At the root of a welded cantilever arm, this plate takes up to 2.4 kN m and bolts to a flat carriage. Heights are from the lower bolt row, and widths from the middle. The carriage has M12 threads at height 0 (±22, ±96 mm) and 180 mm (±52, ±96 mm), and 8 mm dowels at height 90 mm, ±96 mm. Its face runs from −35 to 240 mm. Shims 40 mm square, 1.5 to 4.5 mm thick, lie round each bolt and set the arm level. The arm's tubes, 45 mm wide, meet the plate at ±137.5 mm: chords from 63 to 108 mm high, sloping braces from 114 to 167 mm, and gussets below the chords down to −25 mm. The shop can grind off 0.5 mm. One arm goes into each of 40 machines a year.

The arm is welded first and made true afterwards. The plate is plasma-cut from 20 mm S235. Once the tubes are on, its back is ground flat by 0.5 mm, and the holes are drilled. Any error of angle is left to the shims.

It is 320 mm wide, flush with the outsides of the tubes, and 227 mm high. It starts at the gussets' lower ends and stops 22 mm above the upper bolts, just past their shims.

With the rows 180 mm apart, the upper one pulls with 2400 / 0.18 = 13.3 kN, or 6.7 kN a side. Shared equally by two bolts, 19 and 63 mm from the tube's inner face, that bends a strip 60 mm wide and 19.5 mm thick to about 72 MPa.

Bolt holes are 13.5 mm. The dowels get 8.2 mm holes, since the plate tilts slightly on its shims.

CAD program (build123d, mm):

```python
"""Root plate."""

from functools import cache
from build123d import *

CLEAR = {4: 4.5, 5: 5.5, 6: 6.6, 8: 9, 10: 11, 12: 13.5, 16: 17.5}
DOWEL_D = 8
FACING = 0.5
DOWEL_SLIP = DOWEL_D + 0.2  # in a plate that tilts on its shims


def grid(xs, ys):
    return [(x, y) for x in xs for y in ys]


def both(size):
    return (-size, size)


PLATE_T = 20
ARM_HALF = 160
ROOT_T = PLATE_T - FACING
ROOT_H = 227
ROOT_LOW, ROOT_HIGH = grid((-96, -22, 22, 96), [25]), grid((-96, -52, 52, 96), [205])  # they match the carriage's threads
ROOT_SCREWS = ROOT_LOW + ROOT_HIGH
ROOT_DOWELS = grid(both(96), [115])


def frame(x_dir, z_dir):
    return lambda x=0, y=0, z=0: Location(Plane((x, y, z), x_dir, z_dir))


top = frame((1, 0, 0), (0, 0, 1))
BELOW = (Align.CENTER, Align.CENTER, Align.MAX)


def spots(face, points, z=0):
    return [face * Pos(x, y, z) for x, y in points]


def block(xs, ys, zs, mode=Mode.ADD):
    with Locations((xs[0], ys[0], zs[0])):
        Box(xs[1] - xs[0], ys[1] - ys[0], zs[1] - zs[0], align=Align.MIN, mode=mode)


def drill(face, points, d, depth):
    """Holes into a face. A hole of a thread's own diameter is tapped through."""
    with Locations(*spots(face, points)):
        Cylinder(d / 2, depth, align=BELOW, mode=Mode.SUBTRACT)


@cache
def make_root_plate():
    """Its back is ground flat after welding; the shims under its screws set the arm level and square.
    The origin is the middle of the lower edge, 25 mm below the lower bolt row; y runs up, and the back lies on z = 0."""
    with BuildPart() as plate:
        block(both(ARM_HALF), (0, ROOT_H), (0, ROOT_T))
        drill(top(z=ROOT_T), ROOT_SCREWS, CLEAR[12], ROOT_T)
        drill(top(z=ROOT_T), ROOT_DOWELS, DOWEL_SLIP, ROOT_T)
    return plate.part


result = make_root_plate()
```
